- Job: upright side piece of a tabletop machine's stand. It continues a leg upwards, traps the end of the shelf and flanks the tub on it.
- Datum: middle of the lower edge, on the inner face.
- Leg below: flat top edge, 130 mm long and 18 mm thick, flush with the datum face.
- Shelf: 88 mm wide and 9 mm thick, centred, lying on the leg's top. Its square end reaches 8 mm outwards past the datum face.
- Tub: its wall is 4 mm inside the datum face at a height of 9 mm and leans outwards at 3.3 degrees, so it would reach the face at 78 mm.
- Load: when the machine is lifted by its tub, the shelf lifts the 0.6 kg stand. That is 3 N a side; allow 15 N for a jerk.
- Indoor use. 1,000 a year.

The leg is 18 mm thick, so I rout the cheek from 18 mm plywood and its faces run on flush. At 65 mm high it ends 0.8 mm short of the leaning tub; much taller and it would touch. The two upper corners get a 10 mm radius.

The shelf needs a housing 8 mm deep, which leaves 10 mm of board behind it. A router can't cut square inner corners, so the housing is 95 mm wide with 3.5 mm radii: the straight part is then exactly 88 mm and the shelf's corners go home. It is 9.2 mm high, 0.2 mm over the shelf, and open at the bottom.

Two 8 mm dowels join cheek and leg. Their holes are 20 mm deep, at mid-thickness and 56 mm either side of the middle, so 4.5 mm of wood remains between hole and housing. With glue, they take 15 N easily.

CAD program (CadQuery, mm):

```python
"""Cheek. The origin is the middle of the lower edge on the outer face, and y points up; the inner face, with the brief's datum, is at z = 18."""

import cadquery as cq

BOARD_T = 18
CHEEK_L, CHEEK_H, CHEEK_R = 130, 65, 10
SHELF_W, SHELF_T, SHELF_IN, SHELF_PLAY, REBATE_R = 88, 9, 8, 0.2, 3.5
DOWEL_D = 8
DOWEL_X = 56
DOWEL_HOLE = 20


def cheek_rebate():
    width = SHELF_W + 2 * REBATE_R
    low, high = -2 * REBATE_R, SHELF_T + SHELF_PLAY
    return (
        cq.Workplane("XY", origin=(0, low, BOARD_T - SHELF_IN))
        .box(width, high - low, SHELF_IN, centered=(True, False, False))
        .edges("|Z")
        .fillet(REBATE_R)
    )


cheek = (
    cq.Workplane("XY")
    .box(CHEEK_L, CHEEK_H, BOARD_T, centered=(True, False, False))
    .edges("|Z and >Y")
    .fillet(CHEEK_R)
    .cut(cheek_rebate())  # houses the shelf
)

cheek = (
    cheek.copyWorkplane(cq.Workplane("XZ"))
    .pushPoints([(x, BOARD_T / 2) for x in (-DOWEL_X, DOWEL_X)])
    .circle(DOWEL_D / 2)
    .cutBlind(-DOWEL_HOLE)
)

result = cheek
```
